In a gantry with two parallel belt axes, one motor drives both. This shaft carries the first axis' pulley, takes the motor's torque on one end and passes part of it on from the other.

Positions along the shaft, from the belt's middle plane, motor side positive:
- pulley with a 12 mm bore, from -8.4 to +8.4 mm, pressed on from the motor side and stopped at the far end; the bore of its end rims is 15 mm;
- two ball bearings, 10 mm bore, 5 mm wide, with inner faces at ±9.5 mm;
- clamping hubs with a 10 mm bore, from +50 to +61 mm and from -46 to -57 mm.

Torque is up to 2.0 Nm, belt load on the pulley 580 N, speed up to 1,290 rpm. No rust protection by oil is allowed. 500 are needed each year.

The two hubs set the length: 57 + 61 = 118 mm. Stainless 303 turns freely and needs neither oil nor plating.

Strength is no issue. The belt's 580 N between bearing centres 24 mm apart gives 3.5 Nm of bending, or 21 MPa in the 12 mm seat. The torque of 2.0 Nm gives 10 MPa in the 10 mm ends. The bores of the parts it carries therefore decide the diameters.

The pulley seat is 12.03 mm, knurled for the press fit, with a 0.3 mm chamfer on the motor side where the pulley goes on. A collar 14 mm across and 0.5 mm thick stops the pulley and fits inside its rim. The seat ends at ±9.5 mm, and those shoulders locate the bearings.

The journals are 10.01 mm, a light press. Beyond them the ends drop to 9.98 mm, so a bearing slides freely until it reaches its place.

CAD program (build123d, mm):

```python
"""Through shaft."""

from build123d import *

EDGE = 0.5  # edge break and lead-in
PULLEY_W, PULLEY_BORE = 16.8, 12  # between its flanges
JOURNAL_D = 10
BEARING_W = 5
BEARING_Y = 9.5
SEAT_PRESS = 0.03
JOURNAL_PRESS = 0.01
STUB_PLAY = 0.02
COLLAR_D, COLLAR_T = 14, 0.5
HUB_L = 11
COUPLING_AT, INNER_COUPLING_AT = 50, 46  # from the belt's middle plane; the second is on the end away from the motor
BELOW = (Align.CENTER, Align.CENTER, Align.MAX)
ABOVE = (Align.CENTER, Align.CENTER, Align.MIN)


def pulley_shaft(back, front):
    """Runs from z = -back to z = front. The pulley is pressed on its knurled seat, up to the collar; the knurl is drawn plain, simplified.
    Beyond its journal, an end that takes a coupling is a little thinner, so that the bearing slips over it."""
    with BuildPart() as part:
        with Locations((0, 0, -back)):
            Cylinder((JOURNAL_D - STUB_PLAY) / 2, back + front, align=ABOVE)
        Cylinder((JOURNAL_D + JOURNAL_PRESS) / 2, 2 * STUB)
        ends = part.faces().sort_by(Axis.Z)
        chamfer(ends[0].edges() + ends[-1].edges(), EDGE)
        Cylinder((PULLEY_BORE + SEAT_PRESS) / 2, 2 * BEARING_Y)
        chamfer(part.edges().filter_by_position(Axis.Z, BEARING_Y, BEARING_Y).sort_by(SortBy.RADIUS)[-1], 0.3)
        with Locations((0, 0, -PULLEY_W / 2)):
            Cylinder(COLLAR_D / 2, COLLAR_T, align=BELOW)
    return part.part


STUB = BEARING_Y + BEARING_W
THROUGH_ENDS = (INNER_COUPLING_AT + HUB_L, COUPLING_AT + HUB_L)

result = pulley_shaft(*THROUGH_ENDS)
```
